- Holds a sheet-metal guard at a fixed distance from an aluminium gear plate.
- The plate's face is the datum. The inner face of the guard's back is parallel to it, 35 away.
- At each pillar an M4 screw passes through a 4.5 hole in the guard and into a thread in the plate. It clamps with about 2.5 kN.
- The guard's side wall stands 9 from the screw's axis. On the other side a moving bar passes 15.5 from it.
- The guard is open at top and bottom, so rain and salt spray run through.
- Build rate: 9 a year.

Without a spacer the screw would pull the sheet-metal guard in toward the plate. A plain sleeve, 35 long, fills the gap, and I turn it from 6061 bar with a drilled 4.5 bore for the M4 screw.

The outside is 8. Its ends are chamfered by 0.3, so the bearing ring is 7.4 outside and 4.5 inside, or 27 mm². The screw's 2.5 kN give 92 MPa there, a third of the alloy's yield. The wall on one side is 9 from the axis, so the sleeve keeps 5 clear of it, and 11.5 clear of the bar.

It has no thread of its own: the screw runs through into the plate, so the sleeve needs no second operation. Anodising protects it from the spray.

The part in CadQuery (millimetres):

```python
"""Pillar."""

import cadquery as cq

CLEARANCE = {3: 3.4, 4: 4.5, 5: 5.5, 6: 6.6, 8: 9}
LEAD_IN = 0.3
UPRIGHT_DEPTH = 37
UPRIGHT_T = 2
PILLAR_D = 8

bore = CLEARANCE[4]

result = (
    cq.Workplane("XY")
    .circle(PILLAR_D / 2)
    .extrude(UPRIGHT_DEPTH - UPRIGHT_T)
    .edges("%CIRCLE")
    .chamfer(LEAD_IN)
    .faces(">Z")
    .workplane()
    .hole(bore)
)
```
